Design the gear that sits loose on the output shaft of a small toy gearbox and passes motion from one gear on a parallel pin back to another on the same pin.

1. The shaft is acetal, turns at 150 rpm, and thickens from 5.60 mm at z -1.2 to 5.75 mm at z 5.7. The part slides on from the thin end.
2. Along the shaft it runs between a fixed face at z -1.3 and the shaft's own gear at z 5.7, and passes end thrust between them.
3. The pin is 11.5 mm away. All gears are module 0.5, 20 degrees.
4. Driver: acetal, 10 teeth, shift +0.35, z -1.6 to 3.3, 2,400 rpm, 8.4 mN m stalled.
5. Driven: acetal, 28 teeth, shift -0.1, z 3.4 to 5.2, to turn at 429 rpm.
6. The nearest case wall is 9.7 mm from the shaft's axis.

It runs greased. We need 40,000 a year.

A centre distance of 11.5 mm at module 0.5 means 46 teeth in each pair. That fixes 36 teeth against the driver's 10 and 18 against the driven 28: 2,400 / 3.6 x 18 / 28 = 429 rpm.

Both mating gears and the shaft are acetal, so this one is moulded in nylon, PA6, which runs better against acetal than acetal does against itself.

The large gear is 2.2 mm wide, and its tips reach 9.4 mm, 0.3 mm inside the wall. The small one runs on to z 5.6, so the part also works as the thrust spacer, with 0.1 mm of play at each end.

At stall the small gear's teeth carry 30.2 / 4.5 = 6.7 N, about 25 MPa over a 1.8 mm face. The bore narrows by the mould's 0.6 degree draft, as the shaft does, so the clearance stays near 0.15 mm along its length. About 0.9 mm of wall is left under the small gear's roots.

The part in FreeCAD (millimetres):

```python
"""Idler gear. The first compound gear, which turns freely on the output shaft."""

import FreeCAD as App
import Part
from FreeCAD import Vector
from math import acos, cos, pi, radians, sin, tan

DRAFT = 0.6  # degrees, on moulded walls
GEAR_PLAY = 0.15  # on the diameter of gear bores, which set the meshes
END_PLAY = 0.1  # at each end of the part, to its neighbour along the shaft
LEAD_IN = 0.3  # chamfer on the bore's mouths and the tooth ends that slide into mesh
MODULE, PRESSURE_ANGLE, TOOTH_THINNING, ROOT_ROUND = 0.5, 20, 0.05, 0.12
CROWN_PINION = 10
IDLER = 36
IDLER_PINION = 18
COMPOUND = 28
COMPOUND_PINION = 12
OUTPUT = 34
TOOTH_FORMS = {CROWN_PINION: (0.35, 0.95, 1.35), IDLER: (-0.35, 1.15, 1.25), IDLER_PINION: (0.1, 1, 1.35),
               COMPOUND: (-0.1, 1.15, 1.25), COMPOUND_PINION: (0.35, 0.95, 1.35), OUTPUT: (-0.35, 1.15, 1.25)}
IDLER_Z, IDLER_W = -1.2, 2.2
OUTPUT_Z = 5.7
SHAFT_D = 5.4
SHAFT_FROM = -18.5
FLAT_L = 7.5
IDLER_SEAT_D = SHAFT_D + 2 * (OUTPUT_Z - SHAFT_FROM - FLAT_L) * tan(radians(DRAFT))  # the shaft thickens toward its gear by the draft


def polar(radius, angle):
    return Vector(radius * cos(angle), radius * sin(angle), 0)


def gear_face(teeth, form):
    """Involute teeth with their profile shift; one tooth points along +x."""
    pitch, angle = MODULE * teeth / 2, radians(PRESSURE_ANGLE)
    shift, addendum, dedendum = form
    base, root, tip = pitch * cos(angle), pitch + MODULE * (shift - dedendum), pitch + MODULE * (shift + addendum)

    def half_tooth(radius):
        roll = acos(min(1, base / radius))
        return (pi / 2 + 2 * shift * tan(angle) - TOOTH_THINNING / MODULE) / teeth + tan(angle) - angle - tan(roll) + roll

    foot = root + ROOT_ROUND
    start = base if base > foot + ROOT_ROUND / 2 else foot
    flank = [start, (start + tip) / 2, tip]
    edges = []
    for middle in (2 * pi * k / teeth for k in range(teeth)):
        rising = [polar(r, middle - half_tooth(r)) for r in flank]
        falling = [polar(r, middle + half_tooth(r)) for r in reversed(flank)]
        foot_before = polar(foot, middle - half_tooth(start))
        foot_after = polar(foot, middle + half_tooth(start))
        if start > foot:
            edges.append(Part.LineSegment(foot_before, rising[0]).toShape())
        edges.append(Part.Arc(*rising).toShape())
        edges.append(Part.LineSegment(rising[-1], falling[0]).toShape())
        edges.append(Part.Arc(*falling).toShape())
        if start > foot:
            edges.append(Part.LineSegment(falling[-1], foot_after).toShape())
        edges.append(Part.Arc(foot_after, polar(root, middle + pi / teeth), polar(foot, middle + 2 * pi / teeth - half_tooth(start))).toShape())
    return Part.Face(Part.Wire(edges))


def revolved(points):
    """The solid that a closed outline of (radius, z) points sweeps around the z axis."""
    corners = [Vector(r, 0, h) for r, h in points]
    face = Part.Face(Part.makePolygon(corners + corners[:1]))
    return face.revolve(Vector(0, 0, 0), Vector(0, 0, 1), 360)


def tooth_lead_in(teeth, form, end, way=1):
    """The ring that chamfers the teeth at z = end, where they slide into mesh going that way along z."""
    tip = MODULE * (teeth / 2 + form[0] + form[1])
    return revolved([(tip - LEAD_IN, end), (tip + LEAD_IN, end), (tip + LEAD_IN, end - 2 * way * LEAD_IN)])


def gear_bore(z, end, spindle, draft=0):
    """A running bore with a lead-in at each mouth. spindle is the diameter at the end that goes on first; the bore narrows from there by the draft."""
    wide = (spindle + GEAR_PLAY) / 2
    narrow = wide - (end - z - 2 * LEAD_IN) * tan(radians(draft))
    return revolved([(0, z), (narrow + LEAD_IN, z), (narrow, z + LEAD_IN), (wide, end - LEAD_IN), (wide + LEAD_IN, end), (0, end)])


wheel = IDLER
pinion = IDLER_PINION
z = IDLER_Z
width = IDLER_W
end = OUTPUT_Z - END_PLAY
spindle = IDLER_SEAT_D
draft = DRAFT

gear = gear_face(wheel, TOOTH_FORMS[wheel]).extrude(Vector(0, 0, width))
gear.translate(Vector(0, 0, z))
pinion_teeth = gear_face(pinion, TOOTH_FORMS[pinion]).extrude(Vector(0, 0, end - z - width))
pinion_teeth.translate(Vector(0, 0, z + width))
gear = gear.fuse(pinion_teeth).removeSplitter()
gear = gear.cut(tooth_lead_in(pinion, TOOTH_FORMS[pinion], end))
gear = gear.cut(gear_bore(z, end, spindle, draft))

result = gear
Part.show(result)
```
